A knee brace's free hinge turns on this pin, which also ties its two plates together at the centre. Counting outward from the skin side of the inner plate (mm), that plate has a 10 mm hole from 0 to 4, a 4 mm thick bar with a 10 mm bronze bush of the same length turns in the gap from 4 to 9, and the outer plate has a 7 mm hole from 9 to 12; an M4 × 10 screw enters from outside through a 3 mm cap, and on the skin side a foam pad 8 mm thick leaves a 16 mm hole. The pin carries up to 1,900 N across its axis when the knee meets a stop at the end of its 130° swing, meets sweat, and is needed five times a year.

Sweat and a bronze bush call for a smooth stainless pin. I take 303 because it turns and taps cleanly, and passivate it. All of it can be turned from bar, with only the head faced in a second holding.

A 15 mm head, 2 mm thick, bears on the inner plate and stays well below the surface of the foam. The shank is 9.92 mm across and 9 mm long, exactly the inner plate plus the gap. Its shoulder therefore meets the outer plate and keeps the gap at 5 mm, however hard the screw is tightened, so the bar stays free to turn.

Beyond the shoulder, a 6.97 mm spigot centres the outer plate. It ends 0.2 mm short of that plate's face, so the screw clamps the plate and not the pin. The M4 thread is 8 mm deep, and the screw uses 6.8 mm of it. At the stop, 1,900 N on 10 × 4 mm of bush is 48 MPa, which the bronze bears at rest.

The part in CadQuery (millimetres):

```python
"""Knee pivot. Z points outward from the inner plate's outer face, which is 4 mm on the brief's count."""

import math
import cadquery as cq

PITCH = {2: 0.4, 2.5: 0.45, 3: 0.5, 4: 0.7, 5: 0.8, 6: 1}
SEAT_PLAY = 0.03
INDEX_T = 4
THIGH_BAR_T = 5
HINGE_T = 3
PIVOT_D = 10
PIVOT_SPIGOT = 7
EDGE = 0.3


def turned(points):
    """A half section (radius, z), revolved about Z."""
    return cq.Workplane("XZ").polyline(points).close().revolve(360, (0, 0, 0), (0, 1, 0))


def tapped(d, z0, thread, drill):
    """Blind thread from z0; negative depths go down."""
    core, way = (d - PITCH[d]) / 2, math.copysign(1, thread)
    return turned([(0, z0), (d / 2, z0), (d / 2, z0 + thread), (core, z0 + thread), (core, z0 + drill), (0, z0 + drill + way * 0.6 * core)])


# z, diameter, z, diameter ... z
PIVOT = (-INDEX_T - 2, 15, -INDEX_T, PIVOT_D - 0.08, THIGH_BAR_T, PIVOT_SPIGOT - SEAT_PLAY, THIGH_BAR_T + HINGE_T - 0.2)
PIVOT_TAP = (-8, -10)

z_head, head_d, z_body, body_d, z_spigot, spigot_d, z_top = PIVOT

result = (
    cq.Workplane("XY", origin=(0, 0, z_head))
    .circle(head_d / 2)
    .extrude(z_body - z_head)
    .edges("%CIRCLE")
    .chamfer(EDGE)
    .faces(">Z")
    .workplane()
    .circle(body_d / 2)
    .extrude(z_spigot - z_body)
    .faces(">Z")
    .edges()
    .chamfer(EDGE)
    .faces(">Z")
    .workplane()
    .circle(spigot_d / 2)
    .extrude(z_top - z_spigot)
    .faces(">Z")
    .edges()
    .chamfer(EDGE)
    .cut(tapped(4, z_top, *PIVOT_TAP))
)
```
